Design the case that holds a survey drone's two batteries and carries its 4 kg payload.

Datum: body centre, on the underside of the spacer above the case; x left, y aft, z up. The spacer is a closed ring, 120 mm wide, from y -73 to 89, and keeps rain off the roof inside it. M4 screws come down through the spacer at x ±54, y ±54. The payload plate hangs on M4 studs at x ±58.5, y ±22, with shoulders at z -95. Packs (58 wide, 68 high, 180 long, 1.63 kg each) slide in from the rear. Their flanged sockets have mouths at x ±29, y 85, z -6.5, facing aft and 50 degrees down.

The 2 mm door turns on a 2.5 mm upright pin at x -62.5, y 112.5; its bolt, 4.8 x 10 mm and stepped to 3.6 mm thick at the tip, shoots toward +x at z -44.5. A 2 mm plate closes the front; three leads, up to 3 mm thick, run down behind it to the payload plate. A power board stands 6 mm above the roof, with M3 screws at x ±43, y -50 and 18. Below z 12 the camera mount begins at y -131.

Landings 3 g; drizzle; 100 a year.

At 3 g, packs and payload pull (3.26 + 4) x 9.81 x 3 = 214 N, or 53 N on each hanging screw. The case also needs knuckles, socket lugs and board posts. Sintered PA12 gives all of them in one piece, with no mould to pay for at 100 a year.

It is 129 mm wide, 86 mm high and 216 mm long, with 2.5 mm walls. Inside, 124 mm holds two 58 mm packs and 4 mm of squeezed foam at each side. Between the foam pads and behind them the side walls thin to 1.6 mm to save weight.

The hanging screws pull on threaded inserts fitted from below against a shoulder, so the load does not rest on their knurls. Payload inserts sit in posts under the side walls. Those are pulled outward and do rely on their knurls, at about 30 N each. Their holes are blind, so no screw can reach a pack.

Fourteen slots in the floor drain and cool the bay. The bolt's opening has a sloped lip, so the door can be pushed shut.

CAD program (CadQuery, mm):

```python
"""Battery box. Heights are counted from the ground: the brief's z 0 is z 279 here. x and y are the same."""

import math
import cadquery as cq

HANGER_SCREWS = [(x, y) for x in (-54, 54) for y in (-54, 54)]
POST_H = 6
BOARD_SCREWS = [(x, y) for x in (-43, 43) for y in (-50, 18)]
XT90 = (21, 24, 10, 20)
CROSS_Z = 166
CROSS_T = 3
PAYLOAD_POSTS = [(x, y) for x in (-58.5, 58.5) for y in (-22, 22)]  # the payload plate's middle hangs from the walls of the battery box
STAND_OFF = (7, 15, 6, 8)  # M4: across flats, long, its stud, its tapped hole
BOX_W, BOX_Y, BOX_Z, BOX_WALL, BOX_FLANGE = 129, (-104, 112), (193, 279), 2.5, 8
HANGER_Y = (-73, 89)
BOX_PANELS, PANEL_RELIEF = [(-15, 54), (74, 52)], 0.9  # between the pads the side walls are thinned from inside: y, length
PACK = (58, 180, 68)
PACK_X = 29
BAY_PAD, BAY_GAP, BAY_PADS_Y = (28, 5.5, 10), 4, (-60, 30)  # foam at the sides and under the roof: long, thick, wide; as squeezed
DOOR_T = 2
DOOR_PIVOT = (-62.5, 112.5)
DOOR_KNUCKLE = (205, 264)
DOOR_BARREL = 7
DOOR_PIN_D = 2.5
BOLT_Z = 234.5
BOLT = (4.8, 10)
BOLT_STEP, BOLT_RAMP = 1.2, 30  # at its tip, for a thicker lip on the box; the lead-in of tip and lip
WALL_SCREWS = [(side * x, z) for side in (-1, 1) for x, z in ((54.5, 273), (57.5, 257), (57.5, 236), (57.5, 215), (54.5, 199))]
PACK_MOUTH, PACK_SLANT = (85, 272.5), 50  # y and z. The packs' sockets look down and aft from the roof, so that their plugs stand free behind the packs and pull straight out of the doorway
PACK_FLANGE, FLANGE_SCREWS = (38, 2.5), [(-15, 0), (15, 0)]
LEAD_WAY = 18  # behind the front wall, for the leads to the payload plate
SLIP, BOND = 0.3, 0.4  # of printed pieces: the gap at a sliding face, and on the diameter of a glued seat


def block(x0, x1, y0, y1, z0, z1):
    """A box between these planes."""
    return (
        cq.Workplane("XY")
        .box(abs(x1 - x0), abs(y1 - y0), abs(z1 - z0), centered=False)
        .translate((min(x0, x1), min(y0, y1), min(z0, z1)))
    )


def posts(points, d, z0, z1):
    """Upright bosses, or holes."""
    return cq.Workplane("XY", origin=(0, 0, z0)).pushPoints(points).circle(d / 2).extrude(z1 - z0)


def slab(x, y, w, h, z0, z1, radius, plane="XY"):
    """A plate with rounded corners, from z0 to z1 along the plane's normal."""
    base = cq.Workplane(plane).workplane(offset=z0).center(x, y)
    along = cq.selectors.ParallelDirSelector(base.plane.zDir)
    return base.rect(w, h).extrude(z1 - z0).edges(along).fillet(radius)


BOARD_Z = BOX_Z[1] + POST_H
BOX_IN = BOX_W / 2 - BOX_WALL
DOOR_IN = BOX_Y[1] - DOOR_T
BOLT_Y = DOOR_IN - SLIP - BOLT[0] / 2
PACK_Y = BOX_Y[0] + BOX_FLANGE
BOSS_Z = BOX_Z[1] - 9.2  # inserts go in from below, against a shoulder
PACK_SOCKETS = [cq.Location(cq.Vector(x, *PACK_MOUTH), cq.Vector(1, 0, 0), -PACK_SLANT) for x in (-PACK_X, PACK_X)]
POST_Z = CROSS_Z + CROSS_T + STAND_OFF[1]
ROOF_WINDOWS = [(0, 46, 84, 34), (0, -27, 44, 82), (-45, -16, 16, 50), (45, -16, 16, 50)]  # inside the spacer's ring, which shelters them
BAY_ROOF, BAY_ROOF_Y = BOX_Z[0] + BOX_WALL + PACK[2] + BAY_GAP, sum(BAY_PADS_Y) / 2

(y0, y1), (z0, z1), (px, py) = BOX_Y, BOX_Z, DOOR_PIVOT
mid, h = (z0 + z1) / 2, z1 - z0

p = (
    slab(0, mid, BOX_W, h, -y1, -y0, 2, "XZ")
    .cut(slab(0, mid, 2 * BOX_IN, h - 2 * BOX_WALL, -y1, -PACK_Y, 0.8, "XZ"))
    .cut(slab(0, mid, BOX_W - 22, h - 19, -PACK_Y, -y0, 4, "XZ"))
)
for y, length in BOX_PANELS:
    p = p.cut(slab(y, mid, length, h - 20, -BOX_IN - PANEL_RELIEF, BOX_IN + PANEL_RELIEF, 5, "YZ"))

p = (
    p.cut(block(-61, 61, y0, y0 + DOOR_T, z0, z1 - 1.5))
    .cut(block(-BOX_W, BOX_IN, DOOR_IN, y1, z0, z1 - 1.5))
    .cut(block(-BOX_W, px + 2, DOOR_IN, y1, z0, z1))
    .union(block(-BOX_W / 2, px + 2.5, py - 7, py, z0, z1))
    .union(posts([DOOR_PIVOT], DOOR_BARREL, z0, z1))
    .cut(block(-BOX_W, px + DOOR_BARREL, py - DOOR_BARREL / 2 - SLIP, py + DOOR_BARREL, DOOR_KNUCKLE[0] - SLIP, DOOR_KNUCKLE[1] + SLIP))
    .cut(block(-BOX_IN, px + DOOR_BARREL, py - 8, py, DOOR_KNUCKLE[0] - SLIP, DOOR_KNUCKLE[1] + SLIP))
    .cut(posts([DOOR_PIVOT], DOOR_PIN_D + BOND, z0, z1))
)

bolt_z0, bolt_z1 = BOLT_Z - BOLT[1] / 2 - 2 * SLIP, BOLT_Z + BOLT[1] / 2 + 2 * SLIP
lead_in = [(BOX_IN, y1), (BOX_IN + 2.3 * math.tan(math.radians(BOLT_RAMP)), y1), (BOX_IN, y1 - 2.3)]
p = (
    p.cut(block(BOX_IN - 1, BOX_W, BOLT_Y - BOLT[0] / 2 - 2 * SLIP, DOOR_IN - BOLT_STEP, bolt_z0, bolt_z1))
    .cut(cq.Workplane("XY", origin=(0, 0, bolt_z0)).polyline(lead_in).close().extrude(bolt_z1 - bolt_z0))
    .union(block(-8.5, 8.5, HANGER_Y[1] + 1, y1 - 3, z1, z1 + 3))
    .union(slab(y1 - 4, z1 + 3.5, 5, 4, -8.5, 8.5, 1, "YZ"))
)

p = p.union(posts(HANGER_SCREWS, 10, BOSS_Z, z1 - 1))
for x, y in HANGER_SCREWS:
    p = p.union(block(x, math.copysign(BOX_IN, x), y - 2, y + 2, BOSS_Z, z1 - 1))
p = p.cut(posts(HANGER_SCREWS, 5, BOSS_Z, BOSS_Z + 8)).cut(posts(HANGER_SCREWS, 4.3, BOSS_Z, z1))

for window in ROOF_WINDOWS:
    p = p.cut(slab(*window, z1 - BOX_WALL, z1, 4))

p = (
    p.cut(cq.Workplane("XZ", origin=(0, PACK_Y, 0)).pushPoints(WALL_SCREWS).circle(1.5).extrude(PACK_Y - y0))
    .union(posts(BOARD_SCREWS, 8, z1, BOARD_Z))
    .cut(posts(BOARD_SCREWS, 4, z1 - BOX_WALL, BOARD_Z))
    .cut(block(-LEAD_WAY / 2, LEAD_WAY / 2, y0 + DOOR_T, PACK_Y, z0, z1 - BOX_WALL))
)

(wide, long, high, _), (flange, thick), under_roof = XT90, PACK_FLANGE, z1 - BOX_WALL
socket = block(-wide / 2 - SLIP, wide / 2 + SLIP, -long, 0, -high / 2 - SLIP, high / 2 + SLIP)
seat = block(-flange / 2 - SLIP, flange / 2 + SLIP, -thick, thick, -high / 2 - SLIP, high / 2 + SLIP)
for at in PACK_SOCKETS:
    for x, _ in FLANGE_SCREWS:  # lugs for the flange of a pack's socket
        lug = block(x - 4, x + 4, -thick - 8, -thick, -high / 2, high / 2)
        screw = cq.Solid.makeCylinder(1.5, 8, cq.Vector(x, -thick, 0), cq.Vector(0, -1, 0))
        p = p.union(lug.val().moved(at)).cut(screw.moved(at))
    p = p.cut(socket.val().moved(at)).cut(seat.val().moved(at))

for x in (-PACK_X, PACK_X):
    pad_y0, pad_y1 = BAY_ROOF_Y - BAY_PAD[0] / 2, BAY_ROOF_Y + BAY_PAD[0] / 2
    p = p.union(block(x - BAY_PAD[2] / 2, x + BAY_PAD[2] / 2, pad_y0, pad_y1, BAY_ROOF, BAY_ROOF + 1.5))  # shelf for a pad
    p = p.union(block(x - 1, x + 1, pad_y0, pad_y1, BAY_ROOF, under_roof))

p = p.union(posts(PAYLOAD_POSTS, 11, POST_Z, z0))
p = p.cut(posts(PAYLOAD_POSTS, 5, POST_Z, z0))  # blind: the floor lies between the inserts and the packs

slots = (
    cq.Workplane("XY", origin=(0, 0, z0))
    .rarray(2 * PACK_X, 27, 2, 7)
    .rect(44, 20)
    .extrude(BOX_WALL)
    .edges("|Z")
    .fillet(5)
)
p = p.cut(slots)  # cooling and drainage

result = p
```
